The gate of a ball hopper is worked by a servo with a 45 mm horn. This part carries the horn's motion to the gate.

- Datum: the servo's axis. With the gate shut, the horn points straight back and its pin is at −45 mm. The gate's pin is at +44 mm on the same line.
- Both pins are shoulder screws, 4 mm in diameter, with 2.4 mm between head and seat.
- The part crosses the face of the horn's hub when the gate is shut.
- The servo stalls at 0.6 N m and turns the horn through 160°. Five balls, 0.15 kg in all, lean on the shut gate.
- It hangs under the hopper at the end of a moving arm, so low mass helps.
- One a year.

With the gate shut, horn and link lie in one line. A push from the balls then has no lever on the servo, and the gate stays shut. That fixes the hole spacing at 45 + 44 = 89 mm, and a straight flat bar passes over the hub.

The bar is laser-cut from 2 mm 5052-H32, which leaves 0.4 mm of side play under the screw heads. With the horn square to the link, the servo pushes with 0.6 / 0.045 = 13 N. A 9 × 2 mm section buckles at π² × 70,000 × 6 / 89² = 520 N, so it needs no rib, unless the gate jams within 3° of the horn's shut position, where the servo's lever on the link falls to 1.2 mm.

The holes are 4.2 mm, to turn freely on the 4 mm shoulders. The ends are round about the pins.

The model, in FreeCAD:

```python
"""Gate link.

The origin is the centre of the horn's pin hole, 45 mm behind the servo's axis with the gate shut; X runs to the gate's pin.
CRANK_X (the servo's axis) and GATE_LUG_X (the gate's pin) are measured from the hopper's pivot.
"""

import FreeCAD as App
import Part
from FreeCAD import Vector

WALL = 2
CRANK_X = 64
CRANK_R = 45
GATE_LUG_X = 108
LINK_PIN_D = 4
GATE_LINK_L = CRANK_R + GATE_LUG_X - CRANK_X


def discs(diameter, points):
    return [Part.makeCylinder(diameter / 2, WALL, Vector(x, y, 0)) for x, y in points]


r = 9 / 2
outline = Part.Wire([
    Part.LineSegment(Vector(0, -r, 0), Vector(GATE_LINK_L, -r, 0)).toShape(),
    Part.Arc(Vector(GATE_LINK_L, -r, 0), Vector(GATE_LINK_L + r, 0, 0), Vector(GATE_LINK_L, r, 0)).toShape(),
    Part.LineSegment(Vector(GATE_LINK_L, r, 0), Vector(0, r, 0)).toShape(),
    Part.Arc(Vector(0, r, 0), Vector(-r, 0, 0), Vector(0, -r, 0)).toShape(),
])
part = Part.Face(outline).extrude(Vector(0, 0, WALL))
part = part.cut(discs(LINK_PIN_D + 0.2, [(0, 0), (GATE_LINK_L, 0)]))

result = part
Part.show(result)
```
